This small part joins a toy quadcopter's propeller to its steel shaft. Heights are from the top face of the upper bearing's flange, in mm.

The shaft is 1.46 across up to 2.2, then a 1.4 knurled end up to its tip at 6.8. The part's lower face must lie 6.75 below that tip, which sets the rotor's end play; at rest it carries the rotor on the flange. It turns in a recess 5.3 wide and 0.7 deep above the flange.

The propeller's hub, 6.4 outside, slides on from above. Its foot is at 4.4 and its 1 mm floor rests on our part at 14.2. A 1.4 x 5 tapping screw through that floor holds it down. Torque is 6 mN m with the rotor blocked, and the same part serves both directions of rotation. A crash puts 10 N sideways on the hub. Make 400,000 a year.

Acetal slides well on the bronze flange and takes both a press fit and a thread-forming screw, so the collar is one acetal moulding.

It is 4.7 mm across at the foot, which leaves 0.3 mm all round in the recess. From 4.2 mm up it has two flats, 3.6 mm apart at their lower end. These drive the propeller, so torque can't undo the screw in either direction.

The shaft's bore is blind. Pressing until the tip bottoms sets the lower face, and with it the end play, without a gauge. The bore is 1.42 mm at first and grips the full-size shaft, so a side blow doesn't bear on the thin end alone. Above that it is 1.32 mm for the knurl.

A 0.8 mm floor separates it from the screw's pilot hole, which is 6.6 mm deep for the 4 mm of screw that enters.

The part in CadQuery (millimetres):

```python
"""Collar, foot down; the top face of the bearing's flange lies at z = 35.8."""

import math
import cadquery as cq

BORE_DRAFT = 0.6
PILOT_D = 1.1
CONE_TOP = 36.5
CONE_RECESS = 1.2
BUSH_FLANGE_H = 0.5
SHAFT_D = 1.46
SHAFT_END_D = 1.4
SHAFT_Z = 14.6
SHAFT_L = 28
JOURNAL_TOP, SEAT_FLOOR = 38, 0.8  # the shaft keeps its full size into the collar, and bottoms there under this floor
KNURL_PRESS = 0.08
END_PLAY = 0.4
BUSH_SEAT_Z = CONE_TOP - CONE_RECESS
COLLAR_D, COLLAR_Z, COLLAR_TOP = 4.7, BUSH_SEAT_Z + BUSH_FLANGE_H + END_PLAY / 8, 50.0
COLLAR_FLATS, COLLAR_STEP = 3.6, 40.0


def tan(degrees):
    return math.tan(math.radians(degrees))


def turned(*points):
    """A solid about z from its profile (r, z)."""
    return cq.Workplane("XZ").polyline(points).close().revolve(360, (0, 0, 0), (0, 1, 0))


def post(d, z0, z1, draft=0.0):
    """A round post or hole, d across at z0, that widens toward z1."""
    return turned((0, z0), (d / 2, z0), (d / 2 + abs(z1 - z0) * tan(draft), z1), (0, z1))


def seat_hole(z0, z1, d, draft=0.0):
    """A cored hole from z0 to z1, d across at half its depth, with a lead-in at z0."""
    lead, taper = math.copysign(0.3, z1 - z0), (abs(z1 - z0) - 0.3) / 2 * tan(draft)
    return turned((0, z0), (d / 2 + 0.2, z0), (d / 2 + taper, z0 + lead), (d / 2 - taper, z1), (0, z1))


def pilot(z0, z1):
    """The hole in which a tapping screw forms its thread."""
    return seat_hole(z0, z1, PILOT_D, BORE_DRAFT)


def spigot():
    """The collar's outside, with two flats that drive the propeller, so that its screw only holds it down."""
    y, top = COLLAR_FLATS / 2, COLLAR_TOP + 1
    flat = (
        cq.Workplane("YZ")
        .polyline([(y, COLLAR_STEP), (y + 4, COLLAR_STEP), (y + 4, top), (y - (top - COLLAR_STEP) * tan(BORE_DRAFT), top)])
        .close()
        .extrude(3, both=True)
    )
    return post(COLLAR_D, COLLAR_Z, COLLAR_TOP, -BORE_DRAFT).cut(flat).cut(flat.mirror("XZ"))


collar = (
    spigot()
    .cut(seat_hole(COLLAR_Z, JOURNAL_TOP + 0.3, SHAFT_D - KNURL_PRESS / 2))
    .cut(post(SHAFT_END_D - KNURL_PRESS, JOURNAL_TOP, SHAFT_Z + SHAFT_L))
    .cut(pilot(COLLAR_TOP, SHAFT_Z + SHAFT_L + SEAT_FLOOR))
)

result = collar
```
